This block holds one end of a drive belt in a carriage and moves 3 mm along it to tension the belt. 1,000 a year.

Datum: carriage underside, belt centre line.
- Belt: 15 mm wide, smooth back up at 10.75 mm.
- Below it a toothed plate, 18 mm long and 23.4 mm wide, with shoulders at 8.05 mm beside a 15 mm rib, and M3 threads at ±9.2 mm. It must be pulled up against the block and squeeze the belt by 0.15 mm.
- Rail: top at 12 mm, with a channel 24 mm wide that the belt runs in.
- Carriage bay: 32.9 mm wide, roof at 16.5 mm. Grooves 6.9 mm wide rise to 19 mm at ±13 mm and to 21.85 mm on centre.
- Two M4 lock screws come from above at ±13 mm; an M3 set screw pushes on centre at 19 mm.
- Along the belt, from the carriage's end: the bay is 30 mm deep and its grooves 20 mm; a stop plate fills the first 4 mm. With the block fully out, the lock screws stand 7.5 mm in and the set screw's tip 8 mm in.

The belt pulls outward, against the set screw, with up to 380 N.

The block spans from the bay down into the rail's channel. A deck 32.4 mm wide, from 12.8 to 16.2 mm high, slides in the bay and clears the rail by 0.8 mm. Its inner corners are bevelled to find the opening.

Two cheeks hang from it, 15.4 mm apart, and guide the belt. They seat on the plate's shoulders at 8.05 mm, while the face between them lies at 10.6 mm. The clamp screws therefore tighten metal on metal, and the squeeze stays at 0.15 mm. The cheeks measure 21 mm outside, 1.5 mm a side clear of the channel.

Toes on the cheeks reach 1.5 mm down over the plate's end and take the belt's pull, so the M3 screws are not sheared.

Three 6.4 mm lugs run in the grooves. The outer two carry the M4 threads, about 6 mm long, and the higher middle one meets the set screw.

It is milled from 6061 flat bar on both faces and anodised.

The model, in OpenSCAD:

```openscad
/* Tension block. Two cheeks guide the belt and seat on the clamp plate, which sets the squeeze; their toes take the plate's pull.
Its origin lies under the clamp screws, at the height of the carriage's underside. */

$fn = 96;
eps = 0.01;

PITCH = [[3, 0.5], [4, 0.7], [5, 0.8]];
CLEAR = [[3, 3.4], [4, 4.5], [5, 5.5]];
SINK = [[3, 6.72], [4, 8.96]];  // ISO 10642 heads
FOOT_T = 10;
AXIS_H = 30;
BELT_PITCH = 3;
BELT_W = 15;
BELT_BACK = 1.2;
PULLEY_D = 23.1;
CAR_L = 105;
CAR_Z = 42;
LOCK_X = 45;
LOCK_Y = 13;
LOCK_THREAD = 7.6;
TENSION_FROM = 28.5;
TENSION_TO = 48.3;
TENSION_UNDER = 12.8;
TENSION_DECK = 16.2;
TENSION_LEAD = 1.5;
TENSION_SCREW_L = 8;
LUG_W = 6.4;
LUG_R = 1;
LOCK_LUG_X = 41.7;
LOCK_LUG_H = 19;
PUSH_LUG_X = 39.5;
PUSH_LUG_H = 21.5;
TENSION_W = 2 * LOCK_Y + LUG_W;
CLAMP_X = 37.5;
CLAMP_SCREW_Y = 9.2;
CLAMP_TEETH = 6;
CLAMP_L = CLAMP_TEETH * BELT_PITCH;
CLAMP_REBATE = 1.5;
CLAMP_SQUEEZE = 0.15;
CHEEK_GAP = BELT_W + 0.4;
TOE_H = 1.5;
CHEEKS_W = 21;  // they run clear between the rims of the rail's channel; the clamp screws pass in open gaps
AXIS_Z = FOOT_T + AXIS_H;
BELT_LAND_Z = AXIS_Z + PULLEY_D / 2;
GRIP_H = BELT_LAND_Z + BELT_BACK - CLAMP_SQUEEZE - CAR_Z;
CHEEK_H = BELT_LAND_Z - CLAMP_REBATE - CAR_Z;
SIDES = [-1, 1];

tail = TENSION_FROM - CLAMP_X;
face = TENSION_TO - CLAMP_X;

// Depth of the core hole under a blind thread.
function drilled(d, depth) = depth + 3 * lookup(d, PITCH);

// A flat-bottomed hole, down from the origin.
module blind(d, depth) {
    translate([0, 0, -depth])
        cylinder(d = d, h = depth + eps);
}

// A blind tapped hole, down from the origin.
module tapped(d, depth) {
    blind(d, depth);
    blind(d - lookup(d, PITCH), drilled(d, depth));
}

// A countersunk clearance hole, down from the origin through the block.
module countersunk(d) {
    clear = lookup(d, CLEAR);
    sink = lookup(d, SINK);
    depth = (sink - clear) / 2;
    translate([0, 0, -TENSION_DECK])
        cylinder(d = clear, h = TENSION_DECK + eps);
    translate([0, 0, -depth])
        cylinder(r1 = clear / 2, r2 = sink / 2 + eps, h = depth + eps);
}

// The tension block in plan, from the clamp screws; its tail is bevelled to find the bay.
module deck() {
    half = TENSION_W / 2;
    polygon([
        [tail, half - TENSION_LEAD],
        [tail + TENSION_LEAD, half],
        [face, half],
        [face, -half],
        [tail + TENSION_LEAD, -half],
        [tail, -half + TENSION_LEAD]
    ]);
}

// A lug from start to end along x, rising out of the deck.
module lug(start, end, y, height) {
    translate([(start + end) / 2, y, TENSION_UNDER])
        linear_extrude(height - TENSION_UNDER)
            offset(r = LUG_R)
                square([end - start - 2 * LUG_R, LUG_W - 2 * LUG_R], center = true);
}

// One lug for each lock screw, and one that the tension screw pushes.
module tension_lugs() {
    for (s = SIDES)
        lug(LOCK_LUG_X - CLAMP_X, face, s * LOCK_Y, LOCK_LUG_H);
    lug(PUSH_LUG_X - CLAMP_X, CAR_L / 2 - TENSION_SCREW_L - CLAMP_X, 0, PUSH_LUG_H);
}

difference() {
    union() {
        translate([0, 0, TENSION_UNDER])
            linear_extrude(TENSION_DECK - TENSION_UNDER)
                deck();
        tension_lugs();
        for (c = [[tail, CHEEK_H], [CLAMP_L / 2, CHEEK_H - TOE_H]])  // cheeks, toes
            translate([c[0], -CHEEKS_W / 2, c[1]])
                cube([face - c[0], CHEEKS_W, TENSION_UNDER - c[1] + eps]);
    }
    translate([-face - eps, -CHEEK_GAP / 2, 0])
        cube([2 * (face + eps), CHEEK_GAP, GRIP_H]);
    for (s = SIDES) {
        translate([0, s * CLAMP_SCREW_Y, TENSION_DECK])
            countersunk(3);
        translate([LOCK_X - CLAMP_X, s * LOCK_Y, LOCK_LUG_H])
            tapped(4, LOCK_THREAD);
    }
}
```
